Background: a 100 W server processor gives its heat to three U-shaped heat pipes, whose six legs stand up in the fans' air stream. This part passes the heat to that air. Two per server, 4,000 a year.

Requirements, from the centre of the pipe group, z 0 where the legs become straight, y along the air flow:
- Legs 6 mm in diameter at x −18, 0 and 18, y ±31, straight up to z 66; good thermal contact with all six.
- Four clamp screws at x ±31, y ±48, heads 11.5 mm across, driven from above.
- Memory sockets start at x ±43.75.
- An air shroud lies at z 67.5.
- Air enters the server at up to 35 °C and reaches this part already warmed by the drives.

Thin sheet fins give the most surface in this space: 32 fins of 0.4 mm aluminium 1050 at 2 mm pitch, 62.4 mm high in all. Each is 76 x 78 mm, so the stack offers about 0.37 m². At an assumed 30 W/m²K, 100 W needs 100 / (30 × 0.37) = 9 K between fin and air, still to be tested.

The 78 mm length leaves 3.25 mm to the screw heads, so a driver reaches them from above. The 76 mm width stays clear of the memory sockets.

The fins are stamped and zipped together. Their side edges are folded to the next fin, which sets the pitch and closes the sides, so air that enters has to run the whole length.

Each pipe hole has a collar, bored 6.06 mm for solder round the 6 mm pipe. Nickel plating lets the solder wet the aluminium.

The part in CadQuery (millimetres):

```python
"""Fin stack."""

import cadquery as cq

HEAT_PIPE_D = 6
HEAT_PIPE_XS = (-18, 0, 18)
HEAT_PIPE_Y = 31
FIN_W = 76
FIN_L = 78
FIN_T = 0.4
FIN_PITCH = 2
FIN_COUNT = 32

FIN_HOLES, FIN_HOLE_D = [(x, s * HEAT_PIPE_Y) for x in HEAT_PIPE_XS for s in (-1, 1)], HEAT_PIPE_D + 0.06

high = (FIN_COUNT - 1) * FIN_PITCH + FIN_T
gaps = [(0, k * FIN_PITCH + (FIN_T + FIN_PITCH) / 2) for k in range(FIN_COUNT - 1)]

fins = (
    cq.Workplane("XZ")
    .moveTo(0, high / 2)
    .rect(FIN_W, high)
    .pushPoints(gaps)
    .rect(FIN_W - 2 * FIN_T, FIN_PITCH - FIN_T)
    .extrude(FIN_L / 2, both=True)
)
collars = cq.Workplane("XY").pushPoints(FIN_HOLES).circle(FIN_HOLE_D / 2 + FIN_T).extrude(high)
bores = cq.Workplane("XY").pushPoints(FIN_HOLES).circle(FIN_HOLE_D / 2).extrude(high)

result = fins.union(collars).cut(bores)
```
